In a quarter-turn hand valve, this piece joins a sliding handle rod to the stem. Along the stem from the pipe's axis, it has a fixed sleeve of 24 mm bore round it from 35.7 to 70 mm, open at the top, with a ledge of 20 mm bore below. The stem's 9.4 mm square fills 36 to 49.5 mm, and a key can reach a set screw at 41 mm, 45 degrees round from the rod. The rod crosses at 60 mm: it is 10 mm thick with a 14.8 mm collar, whose spring face rests 5 mm beyond the stem's axis from the knob. Pulling must end after 4 mm. A spring of 13 mm outside diameter, 12 mm long at rest and 6 mm when solid, pushes on that face with up to 33 N. The hub carries 9.8 N m and is washed with the valve; 5,000 are wanted yearly.

The hub works outside the liquid, so 304 bar is enough. It is turned to 23.8 mm, a loose running fit in the sleeve, and rests above the ledge from 36 mm.

A stepped cross bore does three jobs. At 10.2 mm it guides the rod. At 13.5 mm it houses the spring, whose step lies 7 mm from the axis on the knob side and gives the 12 mm length. At 15 mm it takes the collar and ends 1 mm beyond the axis, so the collar stops after 4 mm, with the spring at 8 mm and still clear of solid. All steps widen toward one side, so they are bored from there and the rod goes in the same way.

The 9.5 mm square is broached 14 mm deep after a 9.8 mm pilot. The pilot runs 20 mm deep into the cross bore, which gives the chips somewhere to go. A 12 mm countersink leads the stem in. An M5 set screw on one flat takes up the square's play.

The part in FreeCAD (millimetres):

```python
"""Hub."""

import FreeCAD as App
import Part
from FreeCAD import Vector
from math import cos, radians, sin

EDGE = 0.5
SQUARE = 9.5
SOCKET_MOUTH = 12
SLEEVE_BORE = 24
ROD_X = 60
SET_X, SET_ANGLE = 41, 45
HUB_D, HUB_END = SLEEVE_BORE - 0.2, 70.5
HUB_X, SOCKET_L, PILOT_D, PILOT_L = 36, 14, 9.8, 20
COLLAR_BORE, SPRING_BORE, SPRING_TOP = 15, 13.5, 7  # stepped cross bore
ROD_D = 10
ROD_PLAY = 0.2
PULL = 4
COLLAR_TOP = -5
SET_D = 5
AXIS = Vector(1, 0, 0)


def nose_way(angle):
    """Where the rod's nose points when the handle is swung by this angle."""
    return Vector(0, -sin(radians(angle)), -cos(radians(angle)))


start = Vector(HUB_X, 0, 0)
hub = Part.makeCylinder(HUB_D / 2, HUB_END - HUB_X, start, AXIS)
hub = hub.makeChamfer(EDGE, [e for e in hub.Edges if isinstance(e.Curve, Part.Circle)])
hub = hub.cut(Part.makeCylinder(PILOT_D / 2, PILOT_L, start, AXIS))
hub = hub.cut(Part.makeCone(SOCKET_MOUTH / 2, 0, SOCKET_MOUTH / 2, start, AXIS))  # leads the stem in
socket = Part.makeBox(SOCKET_L, SQUARE, SQUARE, Vector(HUB_X, -SQUARE / 2, -SQUARE / 2))
socket.rotate(Vector(0, 0, 0), AXIS, -SET_ANGLE)
hub = hub.cut(socket)

for d, top in (ROD_D + ROD_PLAY, HUB_D), (SPRING_BORE, SPRING_TOP), (COLLAR_BORE, COLLAR_TOP + PULL):
    # rod guide, spring room, and the collar's room and stop
    hub = hub.cut(Part.makeCylinder(d / 2, 2 * HUB_D, Vector(ROD_X, 0, top), nose_way(0)))
hub = hub.cut(Part.makeCylinder(SET_D / 2, HUB_D, Vector(SET_X, 0, 0), nose_way(SET_ANGLE)))

result = hub
Part.show(result)
```
